Background: a drone's pod is a thin plastic shell. Its two front legs are joined by a bridge under the battery floor, and two frames, in front of that bridge and behind it, pass landing loads into the shell. This is the forward frame.

Requirements, from the pod's axis (y right, z up, mm):
- It stands against the bridge's front face, 589 from the nose. The shell's inside there is about 99 in half width and reaches down to z -88; the shell narrows slowly aft.
- The shell's sides end at z 76, under the wing.
- Two tenons of the bridge, 12 wide, 6 high and 4 long, enter at y ±68, z -69. Each pushes up with 170 N in a 3 g landing.
- The battery floor, 144 wide and 3 thick, has its underside at z -63. The battery on it is 140 wide and 108 high, and is lowered in from above.
- 100 a year.

A flat ring that spreads two point loads into a thin shell suits plywood: it is light, glues well and is cut by laser without a tool. I take 4 mm, the length of the tenons.

The battery comes from above, so the ring is open at the top and ends at z 68, below the edge of the shell. Its opening is at least 146 mm wide, 1 mm clear of the floor on each side. The sides are about 11 mm wide, and below the floor the frame is solid down to the belly.

The mortises are 12.3 x 6.3 mm. Above each one remains a strip 2.85 mm high. With 170 N spread over its 12.3 mm it sees about 32 MPa as a beam held at both ends, and the floor that lies on it shares the load.

The outline follows the narrower of the frame's two faces, less a bond line, so the frame seats without bevelled edges.

CAD program (CadQuery, mm):

```python
"""Front leg frame, drawn flat about the pod's axis: x is the brief's y, y is its z, and z runs aft from the front face, 585 from the nose."""

import math
import cadquery as cq

GLUE = 0.15
POD_LENGTH = 1460
POD_WALL = 1
POD_ROWS = [  # x, half width, depth, height
    (0, 0, 0, 0), (8, 25, 21, 20), (25, 45, 35, 35), (60, 70, 49, 55), (120, 91, 64, 77), (200, 102, 75, 93), (300, 105, 82, 104), (420, 104, 86, 111),
    (560, 101, 89, 115), (700, 97, 90, 110), (850, 91, 89, 94), (1000, 83, 83, 78), (1150, 71, 70, 62), (1300, 53, 52, 45), (1400, 38, 37, 35), (1448, 30, 30, 30), (POD_LENGTH, 28, 28, 28)]
POD_FULLNESS = [(0, 2, 2), (400, 2.8, 3.3), (900, 2.8, 3.3), (POD_LENGTH, 2, 2)]  # x, exponent of the section above and below
FRAME_T, FRAME_DEPTH = 4, 12
FLOOR_Z = -63
BAY_HALF = 73
LEG_X = 641
BRIDGE_LENGTH = 104
TENON = (68, -69, 12, 6)


def smooth(rows, at, spread=lambda v: v):
    """The other columns at `at`, on curves through the rows that never overshoot them."""
    xs, at = [spread(r[0]) for r in rows], spread(at)
    k = min(max(sum(v <= at for v in xs) - 1, 0), len(rows) - 2)
    h = xs[k + 1] - xs[k]
    t, values = (at - xs[k]) / h, []
    for column in list(zip(*rows))[1:]:
        rates = [(b - a) / (v - u) for a, b, u, v in zip(column, column[1:], xs, xs[1:])]
        slopes = [rates[0], *(2 * p * q / (p + q) if p * q > 0 else 0 for p, q in zip(rates, rates[1:])), rates[-1]]
        values.append((1 + 2 * t) * (1 - t) ** 2 * column[k] + t * (1 - t) ** 2 * h * slopes[k] + t * t * (3 - 2 * t) * column[k + 1] + t * t * (t - 1) * h * slopes[k + 1])
    return values


def pod_section(x, inset=0):
    """Half width, depth, height and the two exponents at x, `inset` under the surface."""
    size = lambda at: smooth(POD_ROWS, max(at, 0), math.sqrt)
    radii = [max(r - inset * math.hypot(1, (b - a) / 0.2), 2.5) for r, a, b in zip(size(x), size(x - 0.1), size(x + 0.1))]
    return *radii, *smooth(POD_FULLNESS, min(x, POD_LENGTH))


def pod_slice(x, inset=0, thickness=FRAME_T, count=32):
    """The pod's section at x as a flat plate, its outline starting at the top."""
    width, depth, height, above, below = pod_section(x, inset)
    points = []
    for k in range(count):
        c, s = math.sin(k * math.tau / count), math.cos(k * math.tau / count)
        reach, n = (height, above) if s > 0 else (depth, below)
        norm = (abs(c) ** n + abs(s) ** n) ** (1 / n)
        points.append((width * c / norm, reach * s / norm))
    return (
        cq.Workplane("XY")
        .spline(points, periodic=True, parameters=list(range(count + 1)), makeWire=True)
        .extrude(thickness)
    )


RIM = POD_WALL + GLUE


def frame_ring(x, shelf, half, top, thickness=FRAME_T):
    """A pod frame seen from behind: a ring whose opening has a flat sill at `shelf`, cut off at `top`."""
    narrow = min(x, x + thickness, key=lambda at: pod_section(at)[0] + pod_section(at)[1] + pod_section(at)[2])
    below_shelf = cq.Workplane("XY").center(0, shelf - 50).rect(300, 100).extrude(thickness)
    bay_height = top - shelf + 1
    bay = cq.Workplane("XY").center(0, shelf + bay_height / 2).rect(2 * half, bay_height).extrude(thickness)
    opening = pod_slice(narrow, FRAME_DEPTH, thickness).cut(below_shelf).union(bay)
    above_top = cq.Workplane("XY").center(0, top + 50).rect(300, 100).extrude(thickness)
    return pod_slice(narrow, RIM + 0.05, thickness).cut(opening).cut(above_top)


LEG_FRAME_X = (LEG_X - BRIDGE_LENGTH / 2 - FRAME_T, LEG_X + BRIDGE_LENGTH / 2)
x = LEG_FRAME_X[0]
shelf = FLOOR_Z
half = BAY_HALF
top = 68

mortises = (
    cq.Workplane("XY")
    .pushPoints([(TENON[0], TENON[1]), (-TENON[0], TENON[1])])
    .rect(TENON[2] + 0.3, TENON[3] + 0.3)
    .extrude(FRAME_T)
)

frame = frame_ring(x, shelf, half, top).cut(mortises)

result = frame
```
